This part joins a robot's forearm to its wrist gear housing, carries two motors and closes the oil-filled housing. Positions are (y, z) from the forearm's axis; depths are from the housing's face.

- Motors, 1.7 kg each, on the forearm's side at (-79.0, 31.3) and (-78.6, -33.9): spigot 50 x 2.5, M5 screws on a 70 circle, pinion 24 across with teeth 19 to 30 mm from the motor's flange. The wheels lie 8 to 17 mm inside the housing.
- At (-94.2, 52.4) a shaft's ball bearing, 16 x 5, stands out of the housing. At (-109, -24) a shaft end with a 13 mm nut stands out 2.5 mm.
- Four M6 screws pass from housing to forearm at (-41, ±66) and (-133, ±45).
- Dowels: 6 mm to the forearm at (-40, -22) and (-130, 26); 4 mm to the housing at (-41, ±45).
- Housing threads M4 at (-41, 0) and (-133, 8) hold the unit together on the bench.
- Liquid gasket seals the joints with housing and forearm.
- Stay within y = -31 to -141, z = ±75.

The gears set the thickness. For the pinions to cover the wheels evenly, the motors' flanges must sit 12 mm outside the housing, so the part is a 12 mm plate. I mill it from 6061-T6 flat bar in two set-ups, one for each face.

Each motor gets a 50 mm seat, 4.1 mm deep: 2.5 for the spigot and 1.6 for an O-ring under it. A 26 mm hole lets the pinion through. The M5 threads are blind. Their core holes, 10.5 mm deep, need a flat-bottomed drill: it leaves 1.5 mm, so oil cannot follow them, where a 118° point would leave only 0.2 mm. The fourth corner of the upper motor lies over the shaft's bearing, so that motor has three screws; the lower one has three too.

The housing's side has a 16 mm bearing seat, 5.2 mm deep, which leaves the shaft 0.2 mm of end play, and a 20 mm recess, 3.5 mm deep, for the nut. The two M4 screws are sunk 4.5 mm so that the forearm's face can close on the plate. Reamed holes on both faces tie the gear centres to forearm and housing.

The part in CadQuery (millimetres):

```python
"""Wrist motor plate. x runs along the forearm toward the housing: the forearm's face is at x = 678, the housing's at x = 690."""

import math
import cadquery as cq

PITCH = {3: 0.5, 4: 0.7, 5: 0.8, 6: 1, 8: 1.25, 10: 1.5, 12: 1.75, 16: 2}  # ISO 261
CLEAR = {3: 3.4, 4: 4.5, 5: 5.5, 6: 6.6, 8: 9, 10: 11, 12: 13.5, 16: 18}  # ISO 273
HEAD = {3: 5.5, 4: 7, 5: 8.5, 6: 10, 8: 13, 10: 16, 12: 18, 16: 24}  # ISO 4762
LEAD_IN = 0.5
TAP_RUN_OUT = 2.5  # pitches of core hole under a thread


def polar(radius, angle, centre=(0, 0)):
    return centre[0] + radius * math.cos(math.radians(angle)), centre[1] + radius * math.sin(math.radians(angle))


# both motors: J5 is the upper, J6 the lower
SPIGOT, SPIGOT_H, MOTOR_HOLES, MOTOR_SCREW = 50, 2.5, 70, 5
GROOVE_D = 1.6
SMALL_DOWEL = (4, 10, 6)
DOWEL = (6, 16, 10)
DOWEL_PLAY = 0.02  # one hole is reamed this much under, the other over
SHAFT_BEARING = (8, 16, 5)
J5_BEARING = (55, 120, 15)
END_FLOAT = 0.2
MODULE = 1
PINION_TEETH = 22
J6_TEETH = 42
J5_FIRST_TEETH, J5_SHAFT_TEETH, J5_TEETH = 30, 20, 40
NUT_ROOM = (20, 3.5)
HYPOID_OFFSET = 24
HYPOID_RISE = 17
PLATE_T = 12
FLOOR_Y = -32
JOINT_X = 678
JOINT_OUTLINE = [(FLOOR_Y, 74), (-112, 74), (-140, 48), (-140, -48), (-112, -74), (FLOOR_Y, -74)]
JOINT_HOLES, JOINT_DOWELS = [(-41, -66), (-41, 66), (-133, -45), (-133, 45)], [(-40, -22), (-130, 26)]
HOUSING_X = JOINT_X + PLATE_T
WRIST_DOWELS, WRIST_PLATE_HOLES, WRIST_PLATE_SEAT = [(-41, -45), (-41, 45)], [(-41, 0), (-133, 8)], JOINT_X + 4.5
HOUSING_Y = (-126, -62)
J5_BEARING_Y = -72
J5_RING_Y = J5_BEARING_Y - J5_BEARING[2]
J6_RING_Y = HOUSING_Y[0]
J5_PINION, J6_PINION = (J5_RING_Y - HYPOID_RISE, HYPOID_OFFSET), (J6_RING_Y + HYPOID_RISE, -HYPOID_OFFSET)  # y, z
J5_SHAFT = polar(MODULE * (J5_SHAFT_TEETH + J5_TEETH) / 2, 71, J5_PINION)
J5_MOTOR = polar(MODULE * (PINION_TEETH + J5_FIRST_TEETH) / 2, -54, J5_SHAFT)
J6_MOTOR = polar(MODULE * (PINION_TEETH + J6_TEETH) / 2, -18, J6_PINION)
WRIST_MOTOR_HOLES = [polar(MOTOR_HOLES / 2, angle, c) for c in (J5_MOTOR, J6_MOTOR) for angle in (45, 225, 315)]

# sketch coordinates on both faces are y, z
joint_face = cq.Workplane("YZ", origin=(JOINT_X, 0, 0))
housing_face = cq.Workplane("YZ", origin=(HOUSING_X, 0, 0))

plate = joint_face.polyline(JOINT_OUTLINE).close().extrude(PLATE_T).edges("|X").fillet(6)

# motor seats and pinion ways; an O-ring lies under the spigot
plate = (
    plate.copyWorkplane(joint_face)
    .pushPoints([J5_MOTOR, J6_MOTOR])
    .circle(SPIGOT / 2)
    .cutBlind(SPIGOT_H + GROOVE_D)
    .faces("<X")
    .edges(cq.selectors.RadiusNthSelector(-1))
    .chamfer(LEAD_IN)
    .copyWorkplane(joint_face)
    .pushPoints([J5_MOTOR, J6_MOTOR])
    .circle(26 / 2)
    .cutBlind(PLATE_T)
)

# motor threads
thread_depth = 8.5
plate = (
    plate.copyWorkplane(joint_face)
    .pushPoints(WRIST_MOTOR_HOLES)
    .circle(MOTOR_SCREW / 2)
    .cutBlind(thread_depth)
    .copyWorkplane(joint_face)
    .pushPoints(WRIST_MOTOR_HOLES)
    .circle((MOTOR_SCREW - PITCH[MOTOR_SCREW]) / 2)
    .cutBlind(thread_depth + TAP_RUN_OUT * PITCH[MOTOR_SCREW])
)

# screw holes, and counterbored holes for the plate screws
plate = (
    plate.copyWorkplane(joint_face)
    .pushPoints(JOINT_HOLES)
    .circle(CLEAR[6] / 2)
    .cutBlind(PLATE_T)
    .copyWorkplane(joint_face)
    .pushPoints(WRIST_PLATE_HOLES)
    .circle(CLEAR[4] / 2)
    .cutBlind(PLATE_T)
    .copyWorkplane(joint_face)
    .pushPoints(WRIST_PLATE_HOLES)
    .circle((HEAD[4] + 1) / 2)
    .cutBlind(WRIST_PLATE_SEAT - JOINT_X)
)

# drive shaft bearing seat and inner ring relief
seat_depth = SHAFT_BEARING[2] + END_FLOAT
plate = (
    plate.copyWorkplane(housing_face)
    .pushPoints([J5_SHAFT])
    .circle(SHAFT_BEARING[1] / 2)
    .cutBlind(-seat_depth)
    .faces(">X")
    .edges(cq.selectors.NearestToPointSelector((HOUSING_X, *J5_SHAFT)))
    .chamfer(LEAD_IN)
    .copyWorkplane(housing_face)
    .pushPoints([J5_SHAFT])
    .circle(13 / 2)
    .cutBlind(-(seat_depth + 0.5))
)

# dowel holes, each with the reamer's pilot hole 1 deeper
for face, way, places, (d, length, held) in [
    (housing_face, -1, WRIST_DOWELS, SMALL_DOWEL),
    (joint_face, 1, JOINT_DOWELS, DOWEL),
]:
    depth = length - held + 0.5
    plate = (
        plate.copyWorkplane(face)
        .pushPoints(places)
        .circle((d + DOWEL_PLAY) / 2)
        .cutBlind(way * depth)
        .copyWorkplane(face)
        .pushPoints(places)
        .circle((d - 0.2) / 2)
        .cutBlind(way * (depth + 1))
    )

# room for the pinion's nut
plate = (
    plate.copyWorkplane(housing_face)
    .pushPoints([J6_PINION])
    .circle(NUT_ROOM[0] / 2)
    .cutBlind(-NUT_ROOM[1])
)

result = plate
```
